Each end of a linear axis's slide is closed by one of these, 3,000 a year, which also carries the roller that presses a steel cover strip back onto the body. From the slide's end face (y outwards) and the axis's mounting face (z), the slide is 48.2 mm wide from z 46 to 62.6, slopes up from there to z 63.6 at x ±15 with a land at z 64 between, has M3 threads at x ±9, z 59 and a recess 43 mm wide from z 43.5 to 56.5; the roller is 10 mm in diameter and 29.6 mm long on a 4 × 40 mm pin at y −5.5, z 50.2, and two 4 mm rods at x ±16.2, z 54.4 end at y −10.3 and must be kept in. The strip, 36.5 mm wide, passes under the roller and climbs into the recess: its top lies at z 44.4 at the end face and at z 46 at y −9.5. A clip 30 mm wide snaps over a web from z 46.9 to 62.1 to hide the screws, and at the end of travel two buffers press on it at x ±9, z 47.8 with about 60 N each.

Glass-filled nylon, PA6-GF30, gives the stiffness for the pin and the buffers, and moulding makes web, ribs and cheeks in one piece.

Two cheeks, 2 mm thick and 9.5 mm long, reach into the recess on either side of the roller. The pin is pressed into them, and the recess's walls keep it from wandering out. The cheeks' ends also stop the rods, with 0.75 mm left for growth at each end.

The screws clamp a web 2 mm thick. In front of it stand ribs 1.5 mm thick, level at z 48.1 and 52.8 and upright at x ±9, so a crossing lies right behind each buffer. They follow the clip's inside and back it up.

The ears beside the clip are cored to a 2 mm skin to avoid sinks. For the same reason the outer cells between the ribs run on to the ears, at x ±15.2: one more upright against each ear would make the plastic there 3.5 mm thick over a height of 6 mm, and it might sink. Rebates behind the web catch the clip's barbs. The pin's holes are drilled and reamed in line after moulding, since moulded ones wouldn't align well enough.

The model, in CadQuery:

```python
"""End cover. Closes the slide's end, and carries the strip roller's axle in two cheeks."""

import math
import cadquery as cq

CLEARANCE = {3: 3.4, 4: 4.5}
DRAFT, MOULD_R = 1, 0.5
PLASTIC_GRIP = 0.03
BUFFER_X = 9
STRIP_Z = 44.2
SLIDE_L, SLIDE_W, SLIDE_TOP, SLIDE_UNDER = 206, 48.2, 64, 46
LAND_W = 30
LAND_STEP = 0.4
SLIDE_SIDE_TOP = 62.6
STRIP_T = 0.1
STRIP_LIFTED_Z, RAMP_Y, RAMP_RUN = 52.2, 68, 38
ROLLER_D = 10
ROLLER_IN = 5.5
AXLE_D = 4
RAMP_RISE = STRIP_LIFTED_Z - STRIP_Z
RAMP_R = (RAMP_RUN**2 + RAMP_RISE**2) / (4 * RAMP_RISE)
ROLLER_Z = STRIP_Z + STRIP_T / 2 + RAMP_R - math.sqrt((RAMP_R - (STRIP_T + ROLLER_D) / 2) ** 2 - (RAMP_Y + RAMP_RUN - SLIDE_L / 2 + ROLLER_IN) ** 2)  # the roller meets the strip just before it lies flat on the body
COVER_W, COVER_T, COVER_FACE_R, COVER_DROP, COVER_WALL, COVER_LEAN = 47.6, 6.4, 34, 0.6, 2, 10
COVER_MID_Z = 54.5
COVER_SCREW_X = 9
COVER_SCREW_Z = 59
CHEEK_L, CHEEK_BOTTOM, CHEEK_TOP, COVER_RIB, COVER_RIBS_Z = 9.5, 46.5, 55.6, 1.5, (48.1, 52.8)
CLIP_W, CLIP_OUT, CLIP_TOP, CLIP_BOTTOM, CLIP_WALL, CLIP_GAP = 30, 7.5, 63.4, 45.6, 1.2, 0.1
BARB_W = 3
BARB_H = 0.55
REBATE_DEPTH = 1.2
WEB_LEAD_IN = 0.4  # leads the clip's legs on
WEB_TOP, WEB_BOTTOM = CLIP_TOP - CLIP_WALL - CLIP_GAP, CLIP_BOTTOM + CLIP_WALL + CLIP_GAP


def facing_far(y):
    """The workplane across the axis at y that looks out of the slide, toward +y; its sketch axes are -x and z."""
    return cq.Workplane(cq.Plane(origin=(0, y, 0), xDir=(-1, 0, 0), normal=(0, 1, 0)))


def round_face(apex, radius):
    """All that lies behind a cover's round face, whose apex stands at y = apex."""
    return cq.Workplane("ZY", origin=(0, apex - radius, COVER_MID_Z)).circle(radius).extrude(COVER_W, both=True)


EAR_X = CLIP_W / 2 + 2 * CLIP_GAP


def ear(wall=0, y=0):
    """The outline of one of the cover's ears at height y, wall inside its skin. Its outer side leans in, the others have draft."""
    draft, lean = wall + y * math.tan(math.radians(DRAFT)), wall + y * math.tan(math.radians(COVER_LEAN))
    inner, outer, bottom = EAR_X + draft, COVER_W / 2 - lean, SLIDE_UNDER + draft
    shoulder = (SLIDE_TOP - LAND_STEP - SLIDE_SIDE_TOP) / (SLIDE_W - LAND_W) * 2
    top = lambda x: SLIDE_TOP - LAND_STEP - COVER_DROP - draft - shoulder * (x - LAND_W / 2)
    return (
        cq.Sketch()
        .polygon([(inner, bottom), (outer, bottom), (outer, top(outer)), (inner, top(inner)), (inner, bottom)])
        .vertices("<X")
        .fillet(0.5)
        .reset()
        .vertices(">X")
        .fillet(0.8)
        .reset()
        .moved(cq.Location((0, 0, y)))
    )


def cover_rooms():
    """What is cored out of the end cover from behind: both ears, and the rebates that the clip's barbs catch in."""
    hollows = (
        facing_far(0)
        .placeSketch(ear(COVER_WALL, 0), ear(COVER_WALL, COVER_T))
        .loft(ruled=True)
        .intersect(round_face(COVER_T - COVER_WALL, COVER_FACE_R - COVER_WALL))
        .edges()
        .filter(lambda edge: edge.BoundingBox().ymin > COVER_WALL)
        .fillet(0.8 * MOULD_R)
        .mirror("YZ", union=True)
    )
    rebates = (
        facing_far(0)
        .pushPoints([(x * (CLIP_W - BARB_W - 1) / 2, z) for x in (-1, 1) for z in (WEB_BOTTOM, WEB_TOP)])
        .rect(BARB_W + 1.2, 2 * BARB_H)
        .extrude(REBATE_DEPTH)
    )
    return hollows.union(rebates)


def cover_moulding():
    """The end cover as it leaves the mould. Its back lies at y = 0."""
    low, high = COVER_RIBS_Z
    middle = (low + high) / 2

    # a ladder of ribs backs the clip where the buffers meet it
    ladder = (
        facing_far(0)
        .center(0, middle)
        .rect(2 * EAR_X + COVER_WALL, high - low + COVER_RIB)
        .extrude(COVER_T, taper=DRAFT)
    )
    cells = cq.Sketch()
    for left, right in ((-EAR_X - COVER_WALL, -BUFFER_X), (-BUFFER_X, BUFFER_X), (BUFFER_X, EAR_X + COVER_WALL)):  # the ears' walls close the outer cells; uprights there would sink
        cells = cells.push([((left + right) / 2, middle)]).rect(right - left - COVER_RIB, high - low - COVER_RIB).reset()
    cells = cells.vertices().fillet(MOULD_R).reset()
    ladder = ladder.cut(facing_far(0).placeSketch(cells).extrude(COVER_T, taper=-DRAFT))
    ladder = ladder.intersect(round_face(CLIP_OUT - CLIP_WALL, COVER_FACE_R - CLIP_WALL))

    web = (
        cq.Workplane("XY")
        .box(2 * EAR_X + COVER_WALL, COVER_WALL, WEB_TOP - WEB_BOTTOM, centered=(True, False, False))
        .translate((0, 0, WEB_BOTTOM))
        .edges("|X and >Y")
        .chamfer(WEB_LEAD_IN)
    )
    screw_holes = (
        facing_far(0)
        .pushPoints([(-COVER_SCREW_X, COVER_SCREW_Z), (COVER_SCREW_X, COVER_SCREW_Z)])
        .circle(CLEARANCE[3] / 2)
        .extrude(COVER_WALL)
    )
    ears = (
        facing_far(0)
        .placeSketch(ear(0, 0), ear(0, COVER_T + 1))
        .loft(ruled=True)
        .mirror("YZ", union=True)
    )

    cheek_outlines = (
        cq.Sketch()
        .push([(side * (EAR_X + COVER_WALL / 2), (CHEEK_BOTTOM + CHEEK_TOP) / 2) for side in (-1, 1)])
        .rect(COVER_WALL, CHEEK_TOP - CHEEK_BOTTOM)
        .reset()
        .vertices()
        .fillet(0.6)
        .reset()
    )
    cheeks = cq.Workplane("XZ").placeSketch(cheek_outlines).extrude(CHEEK_L, taper=DRAFT)

    return (
        ladder.union(web.cut(screw_holes))
        .union(ears)
        .intersect(round_face(COVER_T, COVER_FACE_R))
        .cut(cover_rooms())
        .union(cheeks)
    )


axle = (
    cq.Workplane("ZY", origin=(0, -ROLLER_IN, ROLLER_Z))
    .circle((AXLE_D - PLASTIC_GRIP) / 2)
    .extrude(COVER_W / 2, both=True)
)

result = cover_moulding().cut(axle)
```
